The upper arm of a subsea manipulator links shoulder and elbow, 658 mm apart. From the shoulder pin, x runs to the elbow and z to the arm's back. All pins are 25 mm. The shoulder yoke enters between the arm's sides and is 85.6 mm wide over its bushes. At the elbow the forearm has a core 82.6 wide inside and plates 129.4 apart outside; flanged bushes, 28 mm in diameter with 1.5 mm flanges, go in from outside. Two cylinders work inside the arm, with tails 85.4 wide. One is pinned at (440, −39), runs back to the shoulder along the belly and pushes with 64.5 kN. The other is pinned at (258, 45), runs to the elbow along the back and pushes with 58.5 kN. Their barrels are 72 and 69 in diameter; however the arm moves, the first stays below z = −1 and the second above it. Slewing twists the arm with 3,050 N m. Sea water; 12 a year.

Two open side plates would carry the pins well and the twist badly. The arm needs webs between them, but the cylinders occupy most of the inside. Each leaves one place free: the back near the shoulder, and the belly near the elbow. A web 152 long goes into the first and one 103 long into the second.

Everything is cut from one 6061 billet, from four sides, so no joint has to carry the twist. The ends of the webs are rounded where the twist would start a crack.

The sides stand 86 apart, which leaves the cylinders' tails 0.3 mm on each side. At 20 thick they bring the outside to 126, right for the elbow's flanges. The larger push loads them with 64,500/(2 × 20 × 25) = 65 N/mm² under its pin.

Pockets 3 deep lighten the outer faces between the bosses. Tapped M8 holes beside three pins hold their keepers. The pin holes are reamed through both sides.

The model, in CadQuery:

```python
"""Atlas upper arm. Milled from one billet: a back web and a belly web join its cheeks against the swing's 3050 N m."""

import math
import cadquery as cq

PIN = 25
BUSH = 28
FLAG_ARM = 32
ATLAS_UPPER = 658
ATLAS_HALF = 43
ATLAS_CHEEK = 20
ATLAS_OUT = ATLAS_HALF + ATLAS_CHEEK
SHOULDER_TAIL = (440, -39)
ELBOW_TAIL = (258, 45)
BACK_WEB, BELLY_WEB, WEB_END = ((60, 23), (95, 2), 212), (472, (550, -28), (575, -3)), 25  # ends and steps of the webs between the upper arm's cheeks, and the radius at the back web's elbow end


def lobes(*circles):
    """The closed belt that runs anticlockwise round circles (x, y, r)."""
    normals = [math.atan2(b[1] - a[1], b[0] - a[0]) - math.acos((a[2] - b[2]) / math.dist(a[:2], b[:2])) for a, b in zip(circles, circles[1:] + circles[:1])]
    belt = cq.Workplane("XZ")
    for k, (x, y, r) in enumerate(circles):
        sweep = (normals[k] - normals[k - 1]) % math.tau
        first, middle, last = [(x + r * math.cos(normals[k - 1] + sweep * t), y + r * math.sin(normals[k - 1] + sweep * t)) for t in (0, 0.5, 1)]
        belt = belt.lineTo(*first) if k else belt.moveTo(*first)
        belt = belt.threePointArc(middle, last)
    return belt.close()


def flag_screws(*pins):
    """Where the keeper screws of pins (x, y, direction) stand."""
    return [(x + FLAG_ARM * math.cos(math.radians(turn)), y + FLAG_ARM * math.sin(math.radians(turn))) for x, y, turn in pins]


UPPER_PINS = [(0, 0, 0), (*SHOULDER_TAIL, 160), (*ELBOW_TAIL, 0)]


def cell(x0, x1, low, high):
    """A lightening pocket between two ribs, in both cheeks; low and high are its edges at x0 and at x1."""
    return (
        cq.Workplane("XZ", origin=(0, ATLAS_OUT, 0))
        .polyline([(x0, low[0]), (x1, low[1]), (x1, high[1]), (x0, high[0])])
        .close()
        .extrude(3)
        .edges("|Y")
        .fillet(9)
        .mirror("XZ", union=True)
    )


cells = [cell(60, 140, (-34, -39), (-4, -4)), cell(152, 232, (-40, -44), (4, 8)), cell(244, 316, (-45, -49), (18, 22)), cell(328, 392, (-50, -53), (56, 51)),
         cell(404, 500, (-6, -6), (50, 42)), cell(552, 618, (-40, -33), (37, 31))]
(heel, back, back_end), (belly_start, toe, belly), start, end = BACK_WEB, BELLY_WEB, -70, ATLAS_UPPER + 70

arm = lobes((0, 0, 45), (*SHOULDER_TAIL, 32), (ATLAS_UPPER, 0, 42), (*ELBOW_TAIL, 32)).extrude(ATLAS_OUT, both=True)

for x0, x1, low, high in ((start, heel[0], -80, 80), (start, back[0], -80, heel[1]), (start, belly_start, -80, back[1]), (back_end, belly_start, -80, 80),
                          (back_end, end, belly[1], 80), (toe[0], end, -80, toe[1]), (belly[0], end, -80, belly[1])):  # room for yoke, cylinders and the forearm's core
    room = (
        cq.Workplane("XY", origin=(x0, 0, low))
        .box(x1 - x0, 2 * ATLAS_HALF, high - low, centered=(False, True, False))
        .edges("|Z and >X")
        .fillet(11)
        .edges("|Z and <X")
        .fillet(WEB_END if x0 == back_end else 11)
    )
    arm = arm.cut(room)

for pocket in cells:
    arm = arm.cut(pocket)

result = (
    arm.copyWorkplane(cq.Workplane("XZ", origin=(0, -ATLAS_OUT, 0)))
    .pushPoints([p[:2] for p in UPPER_PINS])
    .hole(PIN)
    .pushPoints([(ATLAS_UPPER, 0)])
    .hole(BUSH)
    .pushPoints(flag_screws(*UPPER_PINS))
    .hole(8, ATLAS_CHEEK)
)
```
